To free a plug-in power module, a thumb pushes sideways on the end of a spring strip. The bare strip is too thin and sharp to press, so it needs a grip.

1. The strip is hardened stainless, 0.8 mm thick and 10.6 mm high. Measured from its tip at mid-height, it is flat for 9 mm and has a 3.5 mm hole 4 mm back.
2. The thumb presses on one flat side with up to 20 N, many times over the years. The grip must not slide off or turn.
3. Room: 8 mm above and below the strip's middle, and 5 mm beyond its tip. To either side there is 5 mm.
4. It must be found at a glance as the release.
5. It sits beside a mains inlet, in warm exhaust air, and must be flame-retardant.

Yearly quantity: 100,000.

I mould the grip straight over the strip. A separate cap would need a clip or glue, and could work loose. Here the plastic runs through the 3.5 mm hole and locks the grip in place, and the strip's height keeps it from turning.

PC-ABS V0 is tough, flame-retardant and easily coloured; orange marks the release. The body is 11 mm long, 15 mm high and 3.4 mm thick. That puts 1.3 mm of plastic on each side of the steel, 2 mm past its tip and 2.2 mm over its upper and lower edges, so no sharp edge is left to the thumb.

The mould parts at the strip's middle plane and shuts on the steel where it leaves the grip. Both halves have 1 degree of draft. The corners are rounded at 1.5 mm and the long edges at 0.7 mm. Four upright ribs, 0.2 mm proud, give the thumb hold on the side it presses.

The model, in FreeCAD:

```python
"""Latch grip. It is moulded over the leaf's tip; y = 0 is its rear face."""

import math

import FreeCAD as App
import Part
from FreeCAD import Vector

LEAF_T, LEAF_Z = 0.8, (2.7, 13.3)
CRANK_Y, TIP_Y = -7, -19
GRIP_Y, GRIP = -10, (3.4, 11, 15)
KEY_Y, KEY_D = -15, 3.5  # the grip is keyed through a hole in the leaf


def make_latch_leaf():
    """The leaf's flat tip, in the grip's frame."""
    width = LEAF_Z[1] - LEAF_Z[0]
    leaf = Part.makeBox(
        LEAF_T, CRANK_Y - TIP_Y, width, Vector(-LEAF_T / 2, TIP_Y - GRIP_Y, -width / 2)
    )
    key = Part.makeCylinder(
        KEY_D / 2, LEAF_T, Vector(-LEAF_T / 2, KEY_Y - GRIP_Y, 0), Vector(1, 0, 0)
    )
    return leaf.cut(key)


cored = True

thick, long, high = GRIP


def make_outline(x, inset):
    """The grip's rounded outline at x, drawn in by inset."""
    corner = 1.5
    r = corner - inset
    arcs = []
    for i, (sy, sz) in enumerate([(1, 1), (-1, 1), (-1, -1), (1, -1)]):
        centre = Vector(x, -long / 2 + sy * (long / 2 - corner), sz * (high / 2 - corner))
        points = []
        for degrees in (0, 45, 90):
            a = math.radians(90 * i + degrees)
            points.append(centre + Vector(0, r * math.cos(a), r * math.sin(a)))
        arcs.append(Part.Arc(*points))
    edges = []
    for i, arc in enumerate(arcs):
        edges.append(Part.LineSegment(arcs[i - 1].EndPoint, arc.StartPoint).toShape())
        edges.append(arc.toShape())
    return Part.Wire(edges)


draft = thick / 2 * math.tan(math.radians(1))
grip = Part.makeLoft(
    [make_outline(-thick / 2, draft), make_outline(0, 0), make_outline(thick / 2, draft)],
    True,  # solid
    True,  # ruled
)
rims = [e for e in grip.Edges if abs(abs(e.CenterOfMass.x) - thick / 2) < 1e-5]
grip = grip.makeFillet(0.7, rims)

# ribs for the thumb
rib_r = 1.1 / 2
rib_z = (high - 4) / 2 - rib_r  # centre of the round ends
ribs = []
for i in range(4):
    x, y = thick / 2, -long / 2 + (i - 1.5) * 2.4
    a, b = Vector(x, y + rib_r, -rib_z), Vector(x, y + rib_r, rib_z)
    c, d = Vector(x, y - rib_r, rib_z), Vector(x, y - rib_r, -rib_z)
    wire = Part.Wire([
        Part.LineSegment(a, b).toShape(),
        Part.Arc(b, Vector(x, y, rib_z + rib_r), c).toShape(),
        Part.LineSegment(c, d).toShape(),
        Part.Arc(d, Vector(x, y, -rib_z - rib_r), a).toShape(),
    ])
    ribs.append(Part.Face(wire).extrude(Vector(0.2, 0, 0)))
grip = grip.fuse(ribs).removeSplitter()
if cored:
    grip = grip.cut(make_latch_leaf())

result = grip
Part.show(result)
```
